- Two of these hold a plastic side skin at a distance from a robot's steel side frame. A technician must get the skin off quickly, working from behind only.
- Datum: the frame's outer face, and the robot's centre for lengths.
- Frame: 2 mm sheet, with a slot 18 × 3.2 mm from 49.5 to 31.5 mm ahead of the centre.
- Screw from inside the frame: M4, 176 mm behind the centre, 16 mm below the slot.
- The skin's three screw bosses face the frame 40 mm out, 16 mm above the slot, at 45 mm ahead, 55 and 155 mm behind.
- Someone leaning on the skin may press one rail with 200 N at mid-length.
- 6,000 a year.

Only the rear can be reached, so the front end has to hold without a screw. A hook cut in one piece with the rail passes through the frame's slot and slides 8 mm ahead behind the sheet. Its throat is 2.5 mm for the 2 mm frame. At the rear a tab bent down against the frame holds a clinched M4 nut for the single screw.

Between them runs an angle of 2 mm DC01: a level web 40 mm out to a 27 mm upright leg, which takes the skin's three screws. Lying flat, the web meets a push edge-on. Along most of its length it is 32 mm deep, so 200 N in the middle of the 221 mm between hook and screw gives 200 × 221/4/(2 × 32²/6) = 32 MPa. But the skin's screws bring the push in 15 mm above the web, which bends the leg as well. Spread over about 37 mm of its length, that gives 200 × 15/(37 × 2²/6) = 122 MPa. DC01 may yield from 140 MPa, so the rail holds, but with little to spare.

Laser and press brake make it without its own tool, hook included, and zinc keeps it from rusting.

The model, in CadQuery:

```python
"""Right shell rail."""

import cadquery as cq

CLEARANCE = {2.9: 3.2, 3: 3.4, 3.5: 3.9, 4: 4.5, 5: 5.5, 6: 6.6, 8: 9}  # holes for screws
SHEET = 2  # thickness of the rail and of the frame
CLINCH_HOLE = {3: 4.2, 4: 5.4, 5: 6.4, 6: 8.7}  # for self-clinching nuts
SHELL_RAIL_Y = (-64, 188)  # its two ends
SHELL_RAIL_X = 192
SHELL_RAIL_LEG = 26
SHELL_BOSS_Y = (-45, 55, 155)
SHELL_SCREW_DZ = 16
SHELL_TAB_W = 24
SHELL_RELIEF = 8
HOOK_Y = -49
HOOK_L = 8
HOOK_W = 3
HOOK_PLAY = 0.5
HOOK_SLOT = (18, 3.2)  # length, height
FRAME_X = 150
FRAME_OUT = FRAME_X + SHEET
TRAY_SCREW_Y = 176


def rounded(body, *corners):
    """Fillet the edges of body by their midpoints, each given with its radius."""
    for middle, radius in corners:
        body = body.edges(cq.selectors.NearestToPointSelector(middle)).fillet(radius)
    return body


def holes(x, points, d, reach=6):
    """Holes through the wall that lies at x."""
    return cq.Workplane("YZ", origin=(x, 0, 0)).pushPoints(points).circle(d / 2).extrude(reach, both=True)


def make_left_shell_rail():
    """An angle between the left side frame, whose outer face is at x = 0, and its skin; the right one is mirrored from it.

    Ahead is -y, and z = 0 is the middle of the slot. It hooks into the frame ahead, and is screwed from inside the frame behind.
    """
    reach, (start, end), throat = SHELL_RAIL_X - FRAME_OUT, SHELL_RAIL_Y, -SHEET - HOOK_PLAY
    back, tip, heel, shoulder = throat - HOOK_W, HOOK_Y - HOOK_L, HOOK_Y + HOOK_L, HOOK_Y + HOOK_SLOT[0] + 5
    half = SHEET / 2

    leg = [(reach, -half), (reach, SHELL_RAIL_LEG), (reach - SHEET, SHELL_RAIL_LEG), (reach - SHEET, half)]
    angle = (
        cq.Workplane("XZ", origin=(0, end, 0))
        .polyline([(back, -half), *leg, (back, half)])
        .close()
        .extrude(end - start)
    )
    middle = (start + end) / 2
    angle = rounded(
        angle,
        ((reach, middle, -half), 2 * SHEET),
        ((reach - SHEET, middle, half), SHEET),
    )

    hook = [(0, heel), (back, heel), (back, tip), (throat - 1, tip), (throat, tip + 3), (throat, HOOK_Y), (0, HOOK_Y)]
    web = (
        cq.Workplane("XY")
        .polyline([(0, start), (reach + 1, start), (reach + 1, end), (SHELL_RELIEF, end), (SHELL_RELIEF, shoulder), (0, shoulder), *hook])
        .close()
        .extrude(SHELL_RAIL_LEG, both=True)
    )
    web = rounded(
        web,
        ((0, start, 0), 2),
        ((SHELL_RELIEF, shoulder, 0), 2),
        ((0, shoulder, 0), 2),
        ((0, heel, 0), 0.5),
        ((back, heel, 0), 1),
        ((throat, HOOK_Y, 0), 0.5),
        ((0, HOOK_Y, 0), 0.5),
    )

    tab = (
        cq.Workplane("XZ", origin=(0, end, 0))
        .polyline([
            (SHEET, -SHELL_RAIL_LEG), (SHEET, -half), (SHELL_RELIEF, -half),
            (SHELL_RELIEF, half), (0, half), (0, -SHELL_RAIL_LEG),
        ])
        .close()
        .extrude(SHELL_TAB_W)
    )
    middle = end - SHELL_TAB_W / 2
    tab = rounded(
        tab,
        ((SHEET, middle, -half), SHEET),
        ((0, middle, half), 2 * SHEET),
    )

    return (
        angle.intersect(web)
        .union(tab)
        .cut(holes(0, [(TRAY_SCREW_Y, -SHELL_SCREW_DZ)], CLINCH_HOLE[4]))
        .cut(holes(reach, [(y, SHELL_SCREW_DZ) for y in SHELL_BOSS_Y], CLEARANCE[3.5]))
    )


result = make_left_shell_rail().mirror("YZ")
```
